In a toy's clockwork this wheel takes power from the main wheel, turns the crankshaft and drives the brake. Heights are along the crankshaft from the motor's mid-plane.

- Main wheel: steel, 56 teeth, module 0.4, 25 degrees, 13.2 mm away, from 2.15 to 2.95. It pushes with 3.9 N and must turn the crankshaft 5.6 times as fast.
- Brake pinion: acetal, 10 teeth of the same kind, 11 away, from 3.2 to 8.8. It must turn 4.5 times as fast as the crankshaft.
- A click disc of 9.5 radius lies round the main wheel's axis, up to 3.2.
- Crankshaft: 2.0 wire with a straight knurl, 2.12 over its crests, from 5.5 to 8.5. The wheel comes on from the low end.
- The motor's plate is at 9; the crankshaft needs a bearing face toward it, with 0.2 of float.
- 20,000 a year, at toy cost.

The ratios fix ten teeth toward the main wheel and 45 toward the brake. Cutting two gears and joining them costs too much for a toy, so pinion, wheel and hub are one nylon moulding. Nylon also runs well against the steel wheel and the acetal pinion.

The pinion reaches from 1.5 to 4.6 mm, wider than its mate on both sides. The wheel's disc lies from 4.6 to 5.8, which clears the click by 1.4.

A hub 4 mm across follows, up to 8.8. Its end is the bearing face, 0.2 mm from the plate. The bore of 2.05 slides along the wire until the knurl bites by 0.07 over 3 mm, nearly all of it in the hub, where the wall is almost 1 mm. Under the pinion's teeth it is only 0.5. The hub's mouth is widened to lead the knurl in, and its root is rounded to 0.4.

The model, in CadQuery:

```python
"""Second wheel. Pinion, wheel and hub are one moulding; the hub takes the crankshaft's knurl and bears on the plate."""

from math import acos, cos, degrees, pi, radians, sin, tan
import cadquery as cq

MODULE = 0.4
PRESSURE_ANGLE = 25
WHEEL_TOOTH = (0.95, 1.05)  # addendum and dedendum in modules: the wheels drive, and have the longer tips
PINION_TOOTH = (0.8, 1.25)
BACKLASH = 0.05  # off each wheel's tooth
SECOND_TEETH = 45
PINION_TEETH = 10
CRANK_ANGLE = 65
CRANK_D = 2
BORE_PLAY = 0.05  # the wheels slide along their wires up to the knurls
LEAD_IN = 0.3
FRAME_HALF = 9  # inside the motor's plates
END_FLOAT = 0.2
TRAIN_HALF = FRAME_HALF - END_FLOAT
SECOND_Z = (1.5, 4.6, 5.8)  # where pinion, wheel and hub begin
HUB_D = 4  # at its root
HUB_DRAFT = 0.5
HUB_ROOT_R = 0.4
PINION_ANGLES = (CRANK_ANGLE + 180 / PINION_TEETH, 90 + 180 / PINION_TEETH)


def radial(radius, angle):
    return (radius * cos(radians(angle)), radius * sin(radians(angle)))


def gear_outline(z, teeth, addendum, dedendum, angle):
    """Involute teeth at height z, the first at the given angle from +x."""
    pitch, alpha = MODULE * teeth / 2, radians(PRESSURE_ANGLE)
    base, root, tip = pitch * cos(alpha), pitch - MODULE * dedendum, pitch + MODULE * addendum
    half = (MODULE * pi / 2 - BACKLASH) / (2 * pitch) + tan(alpha) - alpha
    start = max(base, root)
    flank = [(r, degrees(half - tan(acos(base / r)) + acos(base / r))) for r in (start, (start + tip) / 2, tip)]
    (_, foot), (middle, middle_w), (_, tip_w) = flank

    outline = cq.Workplane("XY", origin=(0, 0, z)).moveTo(*radial(root, angle - foot))
    for k in range(teeth):
        a = angle + 360 * k / teeth
        if start > root:
            outline = outline.lineTo(*radial(start, a - foot))
        outline = (
            outline.threePointArc(radial(middle, a - middle_w), radial(tip, a - tip_w))
            .threePointArc(radial(tip, a), radial(tip, a + tip_w))
            .threePointArc(radial(middle, a + middle_w), radial(start, a + foot))
        )
        if start > root:
            outline = outline.lineTo(*radial(root, a + foot))
        outline = outline.threePointArc(
            radial(root, a + 180 / teeth), radial(root, a + 360 / teeth - foot)
        )
    return outline.close()


def second_bore():
    bore_r = (CRANK_D + BORE_PLAY) / 2
    return (
        cq.Workplane("XZ")
        .polyline([
            (0, SECOND_Z[0]),
            (bore_r, SECOND_Z[0]),
            (bore_r, TRAIN_HALF - LEAD_IN),
            (bore_r + LEAD_IN, TRAIN_HALF),
            (0, TRAIN_HALF),
        ])
        .close()
        .revolve(360, (0, 0), (0, 1))
    )


pinion_z, wheel_z, hub_z = SECOND_Z
pinion = gear_outline(pinion_z, PINION_TEETH, *PINION_TOOTH, PINION_ANGLES[0]).extrude(wheel_z - pinion_z)
hub = (
    cq.Workplane("XY", origin=(0, 0, hub_z))
    .circle(HUB_D / 2)
    .extrude(TRAIN_HALF - hub_z, taper=HUB_DRAFT)
)
hub_root = cq.selectors.BoxSelector(
    (-HUB_D, -HUB_D, hub_z - 0.1), (HUB_D, HUB_D, hub_z + 0.1), boundingbox=True
)
wheel = (
    gear_outline(wheel_z, SECOND_TEETH, *WHEEL_TOOTH, 90)
    .extrude(hub_z - wheel_z)
    .union(pinion)
    .union(hub)
    .edges(hub_root)
    .fillet(HUB_ROOT_R)
    .cut(second_bore())
)

result = wheel
```
